- The operator slides and turns a solder needle by hand, then locks it with this part, without tools.
- Datum: the needle's axis. The needle is a 6 mm stainless tube.
- Its holder has an M5 thread from below, square to the needle. The holder's lower face is 10 mm under the axis.
- Room, measured from the thread's axis: an upright plate 10 mm to the front, and a post 18 mm to the left.
- The base plate lies 57 mm under the needle's axis when the nozzle is at its lowest.
- A hot iron works nearby, so fingers should grip well below the needle.
- The needle must hold against the push of 0.8 mm solder wire.
- 300 pieces a year.

Fingers should stay low, and there are 57 mm down to the base. The grip is therefore long, 32 mm, and ends 44 mm below the needle's axis, which leaves 13 mm at the lowest position.

The plate in front limits the diameter. At 16 mm the knob clears it by 2 mm and still fills the fingertips. A 6 mm radius rounds the lower end.

The M5 stud is 9 mm long, while the needle's underside is only 7 mm above the holder's lower face. The stud's end thus presses on the needle, and a 2 mm gap stays between knob and holder. If the shoulder met the holder first, the needle would stay loose.

Grip and stud are one piece of aluminium 6061, turned from bar, so nothing can work loose between them. Anodising protects it from flux and handling.

CAD program (CadQuery, mm):

```python
"""Needle knob. Origin on the thread's axis at the shoulder, 12 mm under the needle's axis when tight; z points up."""

import cadquery as cq

PITCH = {3: 0.5, 4: 0.7, 5: 0.8, 6: 1, 8: 1.25, 28: 1}
KNOB_D, KNOB_L, KNOB_STUD = 16, 32, 9


def turned(*outline):
    """Revolves an outline of (diameter, z) about the z axis."""
    return (
        cq.Workplane("XZ")
        .polyline([(d / 2, z) for d, z in outline])
        .close()
        .revolve(360, (0, 0), (0, 1))
    )


def stud(m, z, length):
    """Outline of a thread with relief and chamfer, from its shoulder at z to its tip."""
    way, root = (1 if length > 0 else -1), m - 1.5 * PITCH[m]
    return [(root, z), (root, z + 2 * way), (m, z + 2 * way), (m, z + length - 0.6 * way), (m - 1.2, z + length), (0, z + length)]


knob = turned((0, -KNOB_L), (KNOB_D, -KNOB_L), (KNOB_D, 0), *stud(5, 0, KNOB_STUD))

result = knob.faces("<Z").edges().fillet(6)
```
